At the outer end of a haul truck's rear spindle, one part must hold the wheel bearings on and also stop the reducer's ring gear from turning.

Datum: the wheel's axis and the spindle's end face.
- Spindle end: a cast steel ring, 620 inside and 793.7 outside, with a 1.5 shim on it.
- Bearing inner ring: its face reaches from 802 to 874 diameter.
- Ring gear: 18 outward teeth, root radius 250 and tip radius 290, about 52 wide at the root and 40 at the tip, with 10 corner radii. It slides in along the axis.
- Torque: up to 930 kN m, both ways, in oil.
- Room, outward from the shim: 970 diameter; 110 along the axis, fasteners included. Inside 620 diameter, the ring gear's shoulder leaves only 76.2.

300 a year.

The torque acts at about 270 radius, so 18 teeth share 3.44 MN: 191 kN each. Over roughly 25 of straight flank and 76.2 of thickness, that is 100 MPa of contact pressure. The teeth also rub each time the torque reverses. I choose 42CrMo4 and induction-harden the teeth.

The window is milled, with 0.25 of play round the gear's teeth. Its 10 radii let a stout cutter finish the corners. Two 9 holes take the hold-down screws while it is cut.

The disc is 870 across, which covers nearly all of the bearing ring's face. Twenty-four M36 bolts stand on a 707 circle, the middle of the spindle's wall. At 550 kN of preload and a friction of 0.12 in oil, they hold 24 x 550 x 0.12 x 0.3535 = 560 kN m. That is only 60% of the peak, so eight 50 dowels on the same circle must take the rest. They are heavy spring pins with 9.5 walls, driven tight into disc and spindle. Even alone they would carry 930 / (8 x 0.3535) = 329 kN each, which is 272 MPa of shear, and hardened spring steel bears that. With the bolt heads, the stack is 99 high and fits the 110. The disc fills the 76.2 under the gear's shoulder, so its faces are machined and 76.2 is its upper limit. The heads clear the shoulder's rim by 12.

CAD program (CadQuery, mm):

```python
"""Splined retainer. z runs outward from the face that lies on the shim, 1.52 outside the spindle's end face."""

import math
import cadquery as cq


def sin(a):
    return math.sin(math.radians(a))


def cos(a):
    return math.cos(math.radians(a))


def circle_of(count, pcd, start=0.5):
    return [(pcd / 2 * math.cos(a), pcd / 2 * math.sin(a)) for a in (2 * math.pi * (k + start) / count for k in range(count))]


T76 = 76.2
CLAMP_HOLE = 9
DOWEL_D = 50
RETAINER_PCD = 707
RETAINER_BOLTS = [p for step in (-1, 0, 1) for p in circle_of(8, RETAINER_PCD, start=0.28 * step)]  # in oil their friction holds 60% of the peak torque; the dowels take the rest
RETAINER_CLAMPS, SPLINE_R, SPLINE_PLAY = circle_of(2, 820, start=0), 10, 0.25
RETAINER_DOWELS = circle_of(8, RETAINER_PCD)
SPLINE = (18, 250, 290)


def polar(radius, angle):
    return (radius * cos(angle), radius * sin(angle))


def spline(play):
    count, root, tip = SPLINE
    return [polar(r + play, 360 / count * (k + f) + s * play / 5) for k in range(count) for r, f, s in ((root, -0.3, -1), (tip, -0.2, -1), (tip, 0.2, 1), (root, 0.3, 1))]


# Clamps the bearings, and holds the reducer's ring gear against turning by milled and hardened teeth.
teeth = (
    cq.Workplane("XY")
    .polyline(spline(SPLINE_PLAY))
    .close()
    .extrude(T76)
    .edges("|Z")
    .fillet(SPLINE_R)
)

result = (
    cq.Workplane("XY")
    .circle(870 / 2)
    .pushPoints(RETAINER_BOLTS)
    .circle(39 / 2)
    .pushPoints(RETAINER_DOWELS)
    .circle(DOWEL_D / 2)
    .pushPoints(RETAINER_CLAMPS)
    .circle(CLAMP_HOLE / 2)
    .extrude(T76)
    .cut(teeth)
)
```
